When a pipette's thumb button has delivered the dose, it should meet a sudden extra force, then move on about 4 mm to blow the tip clear and stop dead. Your part is what the button meets.

Zero is a fixed seat, a flat ring from 8 to 13.6 mm in diameter, at the bottom of a bore that widens to 14 mm. A spring stands on it: 13 mm outside, 11 mm inside. It pushes up on your part at 17.5 with 12.7 N. Above, at 19.5, a fixed nut stops your part with a face from 11.1 to 13.8 mm in diameter. Service can shift the nut 1 mm either way.

The button's stem comes down inside the nut with a rim from 8.1 to 10.7 mm, carrying up to 35 N. A 4 mm rod runs through the centre.

Steam at 121 °C, no lubricant. We make 20,000 a year.

Two faces matter: the top, which meets both nut and stem, and the bottom, which ends the travel. A flanged sleeve gives both in one PVDF moulding, and PVDF slides dry in the bore.

The sleeve is 15.5 mm long. Held up against the nut at 19.5, it leaves 4 mm below it, or 3 to 5 mm across the nut's range.

The flange is 2 mm thick and 13.4 mm across. Its flat top serves the nut on its outer ring and the stem on its inner ring. Both touch the same face, so the flange's thickness does not alter where the stem stops.

The tube below is 10.6 mm outside, which fits inside the spring, and its 6.4 mm bore clears the rod. The stem's rim lands above the tube wall, so 35 N runs straight down it. At the bottom it bears on about 33 mm², or 1 MPa. The gate is on the flange's rim, off both stop faces.

The model, in CadQuery:

```python
"""First-stop sleeve. The stem lands on its flange after the stroke; its lower end lands on the spring's seat after the blow-out.

Z = 0 is the sleeve's lower end, which at rest stands 4 mm above the seat. SPRING_SEAT_H and FIRST_STOP_H count from the mouth of the
pipette's handle, 84 mm below the seat."""

from math import radians, tan
import cadquery as cq

DRAFT = 0.5
LEAN = tan(radians(DRAFT))
BLOW_OUT = 4
SPRING_SEAT_H = 84
FIRST_STOP_H, SLEEVE_R, SLEEVE_BORE_R, SLEEVE_FLANGE_R, SLEEVE_FLANGE_T = 103.5, 5.3, 3.2, 6.7, 2

high = FIRST_STOP_H - SPRING_SEAT_H - BLOW_OUT
under, lean = high - SLEEVE_FLANGE_T, high * LEAN

result = (
    cq.Workplane("XZ")
    .polyline([
        (SLEEVE_BORE_R, 0),
        (SLEEVE_R - lean, 0),
        (SLEEVE_R, under),
        (SLEEVE_FLANGE_R, under),
        (SLEEVE_FLANGE_R, high),
        (SLEEVE_BORE_R + lean, high),
    ])
    .close()
    .revolve(360, (0, 0, 0), (0, 1, 0))
)
```
